This plate is the lowest pole ring of a small stepper motor and also holds the rotor's axle. Datum: centre of the can's inside floor, z up.

- Can: bore 26.8 mm, floor corner radius 1.2. A window 14.7 mm wide at -y has its sill at z = 2.1.
- Axle: a 1 mm ground pin on the centre, its upper end held elsewhere. A washer with a 1.15 mm bore lies round it at z = 0.8.
- Rotor: magnet 10 mm across, from z = 1.1 up.
- Poles: eight, evenly spaced, the first 16.875 degrees from +x. The facing ring's poles stand midway between them, and its plate is at z = 4.8.
- Coil bobbin: rests at z = 0.5, bore 12 mm. Its lower flange is cut away beyond x = ±6.1, y = ±8.4, which leaves free height to z = 4.1 there.

The poles must sit concentric with the bore and within half a degree. Side force from the rotor's pinion is under 2 N, even in an overload. We use 900,000 a year.

One stamping from 0.5 mm galvanised steel does both jobs. The eight claws are lanced outward from a 4.85 mm radius, which leaves a solid disc in the middle for the axle. Claws cut from a central bore would leave nothing there. Their inner faces stand 5.25 mm from the centre, 0.25 mm off the magnet, and they taper from 2.8 to 1.0 mm to pass between the facing claws.

A collar raised to z = 0.8 holds the pin in a 0.97 mm hole and carries the washer.

The disc is 24.4 mm across, to stay inside the can's corner radius, so it cannot centre on the wall itself. Four upright fingers do that, with 0.02 mm of play at the bore. The front two carry spurs that stand 0.05 mm from each window edge; at that radius the plate can turn about a quarter of a degree. Spot welds then fix it to the floor.

The part in build123d (millimetres):

```python
"""Floor claw plate."""

from math import cos, pi, radians, sin, sqrt
from build123d import *

PLAY = 0.05  # a side, between pieces that are stacked in the can
CAN_D = 28
CAN_T = 0.6
CAN_R = CAN_D / 2
BORE_R = CAN_R - CAN_T
CAN_CORNER = 1.2  # inside, at the floor
WINDOW_W = 14.7
CLAWS = 8
STEP_ANGLE = 360 / (4 * CLAWS)
PLATE_T, PLATE_BEND = 0.5, 0.4
STATOR_BORE = 10.5
CLAW_H, CLAW_ROOT_W, CLAW_TIP_W = 3.6, 2.8, 1.0
FLOOR_CLAW_ANGLE = TOP_CLAW_ANGLE = 1.5 * STEP_ANGLE
SPUR_X, SPUR_R = WINDOW_W / 2 - PLAY, CAN_R - 2 * PLAY  # two spurs of each plate stand between the window's edges and clock it
LOCATING_HOLE_D = 1.6
FLOOR_PLATE_R, FLOOR_HOLE_R = BORE_R - CAN_CORNER, 10.5
FINGER_ROOT, FINGER_RELIEF, FINGER_PLAY = (8.7, 10.3), 0.5, 0.02
FINGER_H, FINGER_RAMP, FINGER_SPUR_H = 2.2, 0.7, 1
PIN_D = 1
PIN_FIT = 0.03
COLLAR_H = 0.3
UP = (Align.CENTER, Align.CENTER, Align.MIN)


def polar(r, angle, about=(0, 0)):
    return about[0] + r * cos(radians(angle)), about[1] + r * sin(radians(angle))


def flange(t, radius, width, outline):
    """A strip that starts at x = 0, bends up toward +x and ends in an upright outline, given as (y, z)."""
    with BuildPart() as part:
        with BuildSketch(Plane.YZ):
            with Locations((0, t / 2)):
                Rectangle(width, t)
        revolve(axis=Axis((0, 0, t + radius), (0, -1, 0)), revolution_arc=90)
        with BuildSketch(Plane.YZ.offset(radius)):
            Polygon(*outline, align=None)
        extrude(amount=t, dir=(1, 0, 0))
    return part.part


def claw():
    root, tip = PLATE_T + PLATE_BEND, PLATE_T + CLAW_H
    return flange(PLATE_T, PLATE_BEND, CLAW_ROOT_W, [(-CLAW_ROOT_W / 2, root), (CLAW_ROOT_W / 2, root), (CLAW_TIP_W / 2, tip), (-CLAW_TIP_W / 2, tip)])


def bend_allowance(t, radius):
    return pi / 2 * (radius + 0.38 * t)


OUTER_BEND_R = STATOR_BORE / 2 - PLATE_BEND  # where a claw, lanced with its tip outward, starts to bend up
CLAW_BEND_L = bend_allowance(PLATE_T, PLATE_BEND)
CLAW_FLAT_L = CLAW_BEND_L + CLAW_H - PLATE_BEND
CLAW_FLAT = [(0, -CLAW_ROOT_W / 2), (CLAW_BEND_L, -CLAW_ROOT_W / 2), (CLAW_FLAT_L, -CLAW_TIP_W / 2),
             (CLAW_FLAT_L, CLAW_TIP_W / 2), (CLAW_BEND_L, CLAW_ROOT_W / 2), (0, CLAW_ROOT_W / 2)]
FLOOR_HOLES = [polar(FLOOR_HOLE_R, a) for a in (0, 180)]
FINGER_BEND_X = SPUR_X - PLATE_T - PLATE_BEND
FINGER_NOTCH = (FINGER_BEND_X - FINGER_RELIEF, FINGER_ROOT[0] - FINGER_RELIEF)
CORNERS = [(1, 1), (-1, 1), (-1, -1), (1, -1)]


def corner_notches(x, y):
    """All that lies beyond x and y, in the four corners."""
    with BuildSketch() as sketch:
        with GridLocations(2 * x + CAN_R, 2 * y + CAN_R, 2, 2):
            RectangleRounded(CAN_R, CAN_R, PLATE_T / 2)
    return sketch.sketch


def finger_outline(root, way):
    """As (y, z). Its outer edge ramps out to the can's bore; a front finger goes on as a spur, over the sill."""
    back, foot = FINGER_ROOT
    pilot, spur = sqrt((BORE_R - FINGER_PLAY) ** 2 - SPUR_X**2), sqrt(SPUR_R**2 - SPUR_X**2)
    edge = [(foot, root), (foot, PLATE_T + PLATE_BEND + PLAY), (pilot, PLATE_T + PLATE_BEND + FINGER_RAMP), (pilot, FINGER_H)]
    if way < 0:
        edge += [(spur, FINGER_H), (spur, FINGER_H + FINGER_SPUR_H)]
    return [(way * y, z) for y, z in [(back, root), *edge, (back, edge[-1][1])]][::way]


def floor_plate_sketch():
    """The plate as far as the fingers' bends."""
    notches = corner_notches(*FINGER_NOTCH)
    with BuildSketch() as sketch:
        Circle(FLOOR_PLATE_R)
        add(notches, mode=Mode.SUBTRACT)
        with GridLocations(0, sum(FINGER_ROOT), 1, 2):
            Rectangle(2 * FINGER_BEND_X, FINGER_ROOT[1] - FINGER_ROOT[0])
    return sketch.sketch


def finger(side, way):
    middle = way * sum(FINGER_ROOT) / 2
    outline = [(side * (y - middle), z) for y, z in finger_outline(PLATE_T + PLATE_BEND, way)][::side]
    return Pos(side * FINGER_BEND_X, middle) * Rot(0, 0, 90 - 90 * side) * flange(PLATE_T, PLATE_BEND, FINGER_ROOT[1] - FINGER_ROOT[0], outline)


tooth, plate, fingers = claw(), floor_plate_sketch(), [finger(*corner) for corner in CORNERS]
with BuildPart() as part:
    with BuildSketch():
        add(plate)
        with PolarLocations(OUTER_BEND_R, CLAWS, FLOOR_CLAW_ANGLE):
            Polygon(*CLAW_FLAT, align=None, mode=Mode.SUBTRACT)
        with Locations(*FLOOR_HOLES):
            Circle(LOCATING_HOLE_D / 2, mode=Mode.SUBTRACT)
    extrude(amount=PLATE_T)
    with PolarLocations(OUTER_BEND_R, CLAWS, FLOOR_CLAW_ANGLE):
        add(tooth)
    add(fingers)
    Cylinder((PIN_D - PIN_FIT + PLATE_T) / 2, PLATE_T + COLLAR_H, align=UP)
    Hole((PIN_D - PIN_FIT) / 2)

result = part.part
```
